Two of these clamp an air cylinder's 62 mm tube between a gear housing and an end block, and each is also an air line between the two. Measured from the housing's face, 36 mm off the tube's axis, the housing has an M8 x 1 hole 11 mm deep that opens into an air drilling; the end block starts at 151 mm with an 8 mm hole 26 mm deep, which an air drilling meets from the side near 162 mm, and an M4 screw comes through from the far end to 169 mm. An O-ring of 6.2 x 1 mm must seal between the block's face and that drilling, whatever angle the thread tightens at. At 7 bar the cylinder pulls 1.85 kN on the pair; 400 are needed a year, for service at up to 80 °C.

The rod is 185.5 mm long with a 3 mm bore. That would be a hole 62 diameters deep in solid bar, so it is turned from thick-walled 304 tube, which also needs no coating against damp air.

The M8 x 1 end screws in until the 8 mm shank seats on the housing. Flats 7 mm apart take the spanner. The rods are tightened before the tube goes on, since it stands only 1 mm from them and leaves a spanner no room to turn.

Air passes through a 2.5 mm cross hole in a groove 6 mm wide, so it finds the block's drilling at any angle. A second groove, 6.4 mm across, squeezes the 1 mm O-ring to 0.8 mm.

The weakest section is at the cross hole, with about 16.0 mm². At 0.92 kN that is 58 MPa, before the clamping force is added.

The far end is tapped M4 and stops 1 mm short of the hole's floor, so the screw pulls the block onto the tube and not onto the rod.

The model, in build123d:

```python
"""Tie rod. z runs along it from the gear housing to the end block; the housing's face is at z = 46."""

from build123d import *

NOSE = 46
BLOCK_Z = 197
ROD_D = 8
FLATS = (57, 67)
ROD_Z = (36.5, 222)
ROD_SEAL = 200.5
ROD_PORT = 206.5
ROD_SCREW_TAP = (4, 9)
COARSE = {2: 0.4, 3: 0.5, 4: 0.7, 5: 0.8, 6: 1, 8: 1.25, 10: 1.5, 12: 1.75}
X = Vector(1, 0, 0)
Z = Vector(0, 0, 1)
STANDING, CUT = (Align.CENTER, Align.CENTER, Align.MIN), Mode.SUBTRACT


def facing(point, way):
    return Plane(point, z_dir=way).location


def drill(points, way, *steps, sink=0):
    """Holes in the part being built; each step is a diameter and its depth, sink a countersink."""
    with Locations(*[facing(p, way) for p in points]):
        for d, depth in steps:
            Cylinder(d / 2, depth, align=STANDING, mode=CUT)
        if sink:
            Cone(sink / 2, 0.5, sink / 2 - 0.5, align=STANDING, mode=CUT)


def tap_drill(m, depth, pitch=None):
    pitch = pitch or COARSE[m]
    return round(m - pitch, 1), depth + min(3 * pitch, 3.5)


def tap(points, way, m, depth, pitch=None, sink=0):
    drill(points, way, (m, depth), tap_drill(m, depth, pitch), sink=sink)


def turned(profile, grooves=()):
    """A profile of (r, z) revolved about z; each groove is two radii, its middle and its width."""
    with BuildPart() as part:
        with BuildSketch(Plane.XZ):
            Polygon(*profile, align=None)
            for r0, r1, z, width in grooves:
                with Locations(((r0 + r1) / 2, z)):
                    Rectangle(abs(r1 - r0), width, mode=CUT)
        revolve(axis=Axis.Z)
    return part.part


def block(low, high, mode=Mode.ADD):
    with Locations(low):
        return Box(*(Vector(high) - Vector(low)), align=Align.MIN, mode=mode)


def solid(profile):
    return [(0, profile[0][1]), *profile, (0, profile[-1][1])]


ROD_PROFILE = [(3.3, ROD_Z[0]), (4, ROD_Z[0] + 0.7), (4, BLOCK_Z - 2), (3.96, BLOCK_Z - 1), (3.96, ROD_Z[1] - 1), (3.5, ROD_Z[1])]
ROD_GROOVES = [(4, 3.3, NOSE - 0.75, 1.5), (4, 3.2, ROD_PORT, 6), (4, 3.2, ROD_SEAL, 1.5)]
ROD_BORE, ROD_PORT_D, ROD_FLATS = 3, 2.5, 7

with BuildPart() as rod:  # M8 x 1 at one end, screwed home to its shank; M4 in the other; both with thread sealant
    add(turned(solid(ROD_PROFILE), ROD_GROOVES))
    drill([(0, 0, ROD_Z[0])], Z, (ROD_BORE, ROD_Z[1] - ROD_Z[0]))
    tap([(0, 0, ROD_Z[1])], -Z, *ROD_SCREW_TAP)
    drill([(-ROD_D / 2, 0, ROD_PORT)], X, (ROD_PORT_D, ROD_D))
    for y in (ROD_FLATS / 2, -ROD_FLATS / 2 - 1):
        block((-4, y, FLATS[0]), (4, y + 1, FLATS[1]), CUT)

result = rod.part
```
